Two of these slide in a 210 mm lathe chuck and carry its top jaws; 1,200 a year. Radii are from the chuck's axis, z from its face, jaws open. Travel is 3.7 inward.

- **Guide:** slot 35 wide to z −18, ways 63 wide to −34, then 30 wide to −37. Below, a pocket 18 wide runs to z −66 and radius 80.
- **Plunger:** 114 diameter, front at z −30, drawing back 16. Its T-groove leans outward to the rear at 13°, its middle at radius 37 at the front; 9 thick, flat over 30, with a 16.4 slot outward.
- **Cover:** 5 thick, edge at radius 34; sleeve radius 28.
- **Top jaw:** 1.5 x 60° serration. T-nut: 13.96 tongue, 22 x 8.5 head; two M12 bolts pull 50 kN each.

The work pushes outward with 28.5 kN, 19.5 in front of the face; the groove holds it with 37 kN, square to its flank. Grease must reach every sliding face from the rim.

Sliding under 37 kN calls for a hard skin on a tough core, so the jaw is 20MnCr5, milled from block, case-hardened and ground.

- **Ribs:** 60 across and 71 long, to resist tipping. A 3 mm ramp keeps the load off their inner edge. Round reliefs at their roots let the wheel run out.
- **Hook:** a 30 wide head on a 10 wide neck with R3 fillets. With the jaws closed, about 22 mm of its length is loaded, and the neck sees 37,000 / (10 x 22) = 168 MPa of mean tension. The loaded flank falls away 0.12 toward its root, so that it bears along the whole lip. A 1.5 lead-in helps it find the groove.
- **T-slot:** 23.5 wide under a 14 mm mouth, with R0.75 at the lips' roots to ease the bolts' pull.
- **Inner end:** stepped down to z −7, to pass under the cover.
- **Grease:** a sunk M6 nipple feeds drilled ways, which end in closed grooves on the ribs, sides and hook.

The part in FreeCAD (millimetres):

```python
"""Master jaw. x = 0 is its inner end, at radius 32 with the jaws open, and z = 0 the chuck's face."""

import FreeCAD as App
import Part
from FreeCAD import Vector
from math import cos, radians, sin, sqrt, tan

CORE = {4: 3.3, 5: 4.2, 6: 5.1, 8: 6.8, 10: 8.5, 12: 10.3}  # tap drills
EDGE = 0.5
PLAY = 0.04  # of the jaw guides, the plunger and the T-nuts' tongues, over both sides
BODY_L = 91
BORE_Z = -30
GUIDE_W = 35
WAY_TOP = -18
WAY_BOTTOM = -34
WEDGE = 13
GROOVE_X, GROOVE_T = 37, 9  # the T-groove's middle at the plunger's front, and its thickness
HEAD_W, NECK_W, NECK_SLOT, NECK_FILLET = 30, 10, 16.4, 3
WEDGE_PLAY, HOOK_EASE = 0.06, 0.12  # the hook's outer flank falls away toward its root, so that it bears evenly under load
MARK_X, MARK_L, MARK_DEEP = 62, 4, 0.3  # a line on the master jaw is read between two limit marks on the body
JAW_X, JAW_L = 32, 71  # its inner end from the axis when open, and its length
RIB_W, RIB_BEVEL, FOOT_W, FOOT_Z = 60, 15, 29, -35.5
RELIEF_D, RELIEF_SIDE, RELIEF_RIB = 3, 0.6, 0.4  # round grinding relief at the ribs' roots, and how deep it cuts each face
LEAD_L, LEAD_DEEP = 3, 0.6  # ramp that keeps the tipping load off the ribs' inner edge
STEP_L, STEP_Z = 6.5, -7  # passes under the cover
ROOM_L, ROOM_Z, ROOM_R = 30, BORE_Z + 0.5, 5.5  # clears the plunger's front
HOOK_Z, HOOK_LEAD, GUSSET_TIP, GUSSET_ROOT = -69, 1.5, 22, 42  # the lead-in finds the plunger's groove
RUNOUT_Z, RUNOUT_ANGLE, RUNOUT_R = -39, 30, 4.5  # undercut at the root of the hook's flank
TOOTH_PITCH = 1.5
TOOTH_ANGLE = 60
SLOT_W = 14
TOOTH_DEEP, CREST_Z = 1.05, 2.8
TEE_W, TEE_TOP, TEE_FLOOR, TEE_CHAMFER = 23.5, -6.5, -15.5, 4
TEE_FILLET = 0.75  # at the roots of the T-slot's lips, beside the T-nut's head
NIPPLE_M, NIPPLE_Z, NIPPLE_SEAT, NIPPLE_SUNK = 6, (WAY_TOP + WAY_BOTTOM) / 2, 15, 12
NIPPLE_THREAD, GREASE_END = 8, 31
GREASE_D, GREASE_W, GREASE_DEEP, GREASE_R = 2.5, 2, 0.5, 5  # outlets; grooves, and the radius that they run out with
CROSS_X = 44
PLUG_M = 4
PLUG_THREAD = 5.1
RIB_GREASE_Y, SIDE_GREASE_Z, GREASE_INNER, GREASE_UNDER, GREASE_OUTER = 23.5, -11, 12, 37, 60  # grooves of the guide, and their ends along the jaw
FEED_D, HOOK_GREASE_Y, HOOK_GREASE_Z, HOOK_GREASE_L = 3.5, (NECK_SLOT + HEAD_W) / 4, -53, 4  # slanted way to the hook, and the grooves of its flanks
X, Y, Z = Vector(1, 0, 0), Vector(0, 1, 0), Vector(0, 0, 1)


def mirrored(half):
    return half + [(-u, v) for u, v in reversed(half)]


def flank_x(z, side):
    """Where the hook's inner (-1) or outer (+1) flank lies in the master jaw."""
    return GROOVE_X - JAW_X + (BORE_Z - z) * tan(radians(WEDGE)) + side * (GROOVE_T - WEDGE_PLAY) / 2 / cos(radians(WEDGE))


def flank(z, side, off=0):
    """The point (x, z) that stands so far off that flank."""
    return flank_x(z, side) + side * off * cos(radians(WEDGE)), z + side * off * sin(radians(WEDGE))


KNEE_Z = BORE_Z + flank_x(BORE_Z, -1) / tan(radians(WEDGE))  # where the inner flank leaves the jaw's end
RIB_CUT = (RIB_W - GUIDE_W) / 2 * tan(radians(RIB_BEVEL))
RIB_PLAN = [(0, RIB_W / 2), (JAW_L - RIB_CUT, RIB_W / 2), (JAW_L, GUIDE_W / 2), (JAW_L, -GUIDE_W / 2), (JAW_L - RIB_CUT, -RIB_W / 2), (0, -RIB_W / 2)]
T_SLOT = mirrored([(TEE_W / 2 - TEE_CHAMFER, TEE_FLOOR), (TEE_W / 2, TEE_FLOOR + TEE_CHAMFER), (TEE_W / 2, TEE_TOP), (SLOT_W / 2, TEE_TOP), (SLOT_W / 2, CREST_Z)])
RELIEF_Y, RELIEF_Z = (GUIDE_W - PLAY + RELIEF_D) / 2 - RELIEF_SIDE, WAY_TOP + (RELIEF_D - PLAY) / 2 - RELIEF_RIB
JAW_TEETH = round((JAW_L - STEP_L) / TOOTH_PITCH)
RIB_TOP, RIB_BOTTOM, JAW_SIDE = WAY_TOP - PLAY / 2, WAY_BOTTOM + PLAY / 2, (GUIDE_W - PLAY) / 2
RUNOUT_X = flank_x(RUNOUT_Z, 1) - (ROOM_Z - RUNOUT_Z) / tan(radians(RUNOUT_ANGLE))
TIP = [flank(HOOK_Z + HOOK_LEAD, -1), (flank_x(HOOK_Z + HOOK_LEAD, -1) + HOOK_LEAD, HOOK_Z)]
LAND = [flank(RUNOUT_Z, 1, -HOOK_EASE), flank(HOOK_Z + HOOK_LEAD, 1)]
EAR_END = (LAND[1][0] - 4 * HOOK_LEAD, LAND[1][1] - 4 * HOOK_LEAD)
GREASE_OFF = GREASE_R - GREASE_DEEP
GREASE_GROOVES = [  # their middle along y, and the centres (x, z) of their ends, with the metal to the right
    (RIB_GREASE_Y, [(x, RIB_TOP + GREASE_OFF) for x in (GREASE_INNER, GREASE_OUTER)]),
    (RIB_GREASE_Y, [(x, RIB_BOTTOM - GREASE_OFF) for x in (GREASE_OUTER, GREASE_UNDER)]),
    (HOOK_GREASE_Y, [flank(HOOK_GREASE_Z + s * HOOK_GREASE_L / 2, 1, GREASE_OFF) for s in (1, -1)])]
FEED_X, FEED_Z = flank(HOOK_GREASE_Z, 1, WEDGE_PLAY - GROOVE_T)  # on the inner flank
GREASE_HOLES = [((FEED_X, 0, FEED_Z), (1, 0, 1), FEED_D, (NIPPLE_Z - FEED_Z) * sqrt(2))] + [hole for s in (1, -1) for hole in (  # mouth, way, diameter, depth
    ((CROSS_X, s * RIB_GREASE_Y, RIB_TOP), (0, 0, -1), GREASE_D, RIB_TOP - RIB_BOTTOM),
    ((CROSS_X, s * JAW_SIDE, SIDE_GREASE_Z), (0, -s, -1), GREASE_D, (SIDE_GREASE_Z - NIPPLE_Z) * sqrt(2)),
    ((FEED_X, s * HOOK_GREASE_Y, FEED_Z), (1, 0, tan(radians(WEDGE))), GREASE_D, GROOVE_T))]
FEED_REACH = HOOK_GREASE_Y + GREASE_W


def face(points, u_dir, v_dir, rounds={}):
    """The face within the points (u, v), with the radii of the corners that are rounded."""
    corners = [u_dir * u + v_dir * v for u, v in points]
    spans = []
    for i, corner in enumerate(corners):
        r = rounds.get(points[i])
        if r is None:
            spans.append([corner])
            continue
        a = (corners[i - 1] - corner).normalize()
        b = (corners[(i + 1) % len(corners)] - corner).normalize()
        half = a.getAngle(b) / 2
        middle = corner + (a + b).normalize() * (r / sin(half) - r)
        spans.append([corner + a * (r / tan(half)), middle, corner + b * (r / tan(half))])
    edges = []
    for i, span in enumerate(spans):
        edges.append(Part.LineSegment(spans[i - 1][-1], span[0]).toShape())
        if len(span) == 3:
            edges.append(Part.Arc(*span).toShape())
    return Part.Face(Part.Wire(edges))


def across(points, start, end, rounds={}):
    """The prism of an outline (x, z), from start to end along y."""
    return face(points, X, Z, rounds).translated(Y * start).extrude(Y * (end - start))


def slot(a, b, r, start, end):
    """A slot between the centres (x, z) of its ends, from start to end along y."""
    a, b = Vector(a[0], start, a[1]), Vector(b[0], start, b[1])
    along = (b - a).normalize() * r
    side = along.cross(Y)
    curves = [
        Part.LineSegment(a + side, b + side),
        Part.Arc(b + side, b + along, b - side),
        Part.LineSegment(b - side, a - side),
        Part.Arc(a - side, a - along, a + side)]
    return Part.Face(Part.Wire([c.toShape() for c in curves])).extrude(Y * (end - start))


def serration(start, teeth, crest, reach):
    """The vees of a 1.5 x 60 serration, from one half vee to the other."""
    half = TOOTH_DEEP * tan(radians(TOOTH_ANGLE / 2))
    vees = []
    for k in range(teeth + 1):
        x = start + k * TOOTH_PITCH
        vees.append(across([(x - half, crest), (x, crest - TOOTH_DEEP), (x + half, crest)], -reach, reach))
    return Part.makeCompound(vees)


# beside the neck, for a lip of the plunger
hollow = across(
    [(EAR_END[0], -BODY_L), (JAW_L, -BODY_L), (JAW_L, FOOT_Z), (ROOM_L, FOOT_Z), (ROOM_L, ROOM_Z), (RUNOUT_X, ROOM_Z), *LAND, EAR_END],
    -NECK_W / 2, -NECK_W / 2 - RIB_W,
    {(ROOM_L, ROOM_Z): ROOM_R, (RUNOUT_X, ROOM_Z): RUNOUT_R, LAND[0]: NECK_FILLET})
hollow = hollow.makeFillet(NECK_FILLET, [e for e in hollow.Edges if abs(e.CenterOfMass.y + NECK_W / 2) < 1e-4])

section = mirrored([(FOOT_W / 2, FOOT_Z), (FOOT_W / 2, RIB_BOTTOM), (RIB_W / 2, RIB_BOTTOM), (RIB_W / 2, RIB_TOP), (JAW_SIDE, RIB_TOP), (JAW_SIDE, CREST_Z)])
jaw = face(section, Y, Z).extrude(X * JAW_L)
for s in (1, -1):
    jaw = jaw.cut(Part.makeCylinder(RELIEF_D / 2, JAW_L, Vector(0, s * RELIEF_Y, RELIEF_Z), X))
tee_rounds = {(s * TEE_W / 2, TEE_TOP): TEE_FILLET for s in (1, -1)}
jaw = jaw.cut(face(T_SLOT, Y, Z, tee_rounds).extrude(X * JAW_L))

# the ribs' ends follow the rim
jaw = jaw.common(face(RIB_PLAN, X, Y).translated(Z * -BODY_L).extrude(Z * (2 * BODY_L)))

# room for the plunger and the cover
jaw = jaw.cut(across([(0, KNEE_Z), (0, FOOT_Z), (ROOM_L / 2, FOOT_Z), (ROOM_L / 2, ROOM_Z), flank(ROOM_Z, -1)], -RIB_W, RIB_W))
jaw = jaw.cut(Part.makeBox(STEP_L, 2 * RIB_W, CREST_Z - STEP_Z, Vector(0, -RIB_W, STEP_Z)))

# T-head
head = across([flank(ROOM_Z, -1), *TIP, (GUSSET_TIP, HOOK_Z), (GUSSET_TIP, ROOM_Z)], -HEAD_W / 2, HEAD_W / 2)
jaw = jaw.fuse(head).removeSplitter()

# neck and gusset
neck = across(
    [flank(ROOM_Z, -1), *TIP, (GUSSET_TIP, HOOK_Z), (GUSSET_ROOT, FOOT_Z), (JAW_L, FOOT_Z), (JAW_L, ROOM_Z)],
    -NECK_W / 2 - NECK_FILLET, NECK_W / 2 + NECK_FILLET,
    {(GUSSET_ROOT, FOOT_Z): ROOM_R})
jaw = jaw.fuse(neck).removeSplitter()

jaw = jaw.cut(hollow).cut(hollow.mirror(Vector(0, 0, 0), Y))
jaw = jaw.cut(serration(STEP_L, JAW_TEETH, CREST_Z, GUIDE_W))

# stroke line
mark = face([(MARK_X + MARK_DEEP, JAW_SIDE), (MARK_X, JAW_SIDE + MARK_DEEP), (MARK_X - MARK_DEEP, JAW_SIDE), (MARK_X, JAW_SIDE - MARK_DEEP)], X, Y)
jaw = jaw.cut(mark.translated(Z * CREST_Z).extrude(Z * -MARK_L))

nipple = Vector(JAW_L, 0, NIPPLE_Z)
jaw = jaw.cut(Part.makeCylinder(NIPPLE_SEAT / 2, NIPPLE_SUNK, nipple, X * -1))
jaw = jaw.cut(Part.makeCone(NIPPLE_SEAT / 2 + EDGE, NIPPLE_SEAT / 2, EDGE, nipple, X * -1))
jaw = jaw.cut(Part.makeCylinder(NIPPLE_M / 2, NIPPLE_SUNK + NIPPLE_THREAD, nipple, X * -1))
jaw = jaw.cut(Part.makeCylinder(CORE[NIPPLE_M] / 2, JAW_L - GREASE_END, nipple, X * -1))

for way in (1, -1):
    # ramp
    jaw = jaw.cut(across([(0, RIB_TOP - LEAD_DEEP), (LEAD_L, RIB_TOP), (0, RIB_TOP)], way * RELIEF_Y, way * RIB_W))
    for y, (a, b) in GREASE_GROOVES:
        jaw = jaw.cut(slot(a, b, GREASE_R, way * y - GREASE_W / 2, way * y + GREASE_W / 2))
    jaw = jaw.cut(slot((GREASE_INNER, SIDE_GREASE_Z), (GREASE_OUTER, SIDE_GREASE_Z), GREASE_W / 2, way * JAW_SIDE, way * (JAW_SIDE - GREASE_DEEP)))
    plug = Vector(CROSS_X, way * RIB_W / 2, NIPPLE_Z)
    jaw = jaw.cut(Part.makeCylinder(PLUG_M / 2, PLUG_THREAD, plug, Y * -way))
    jaw = jaw.cut(Part.makeCone(PLUG_M / 2 + EDGE, PLUG_M / 2, EDGE, plug, Y * -way))
    jaw = jaw.cut(Part.makeCylinder(CORE[PLUG_M] / 2, RIB_W / 2, plug, Y * -way))

# groove across the inner flank, which joins the feed to the holes through both ears
x, z = flank(FEED_Z, -1, GREASE_OFF)
jaw = jaw.cut(Part.makeCylinder(GREASE_R, 2 * FEED_REACH, Vector(x, -FEED_REACH, z), Y))
for mouth, way, d, deep in GREASE_HOLES:
    along = Vector(*way).normalize()
    jaw = jaw.cut(Part.makeCylinder(d / 2, 2 * deep, Vector(*mouth) - along * deep, along))

result = jaw.removeSplitter()
Part.show(result)
```
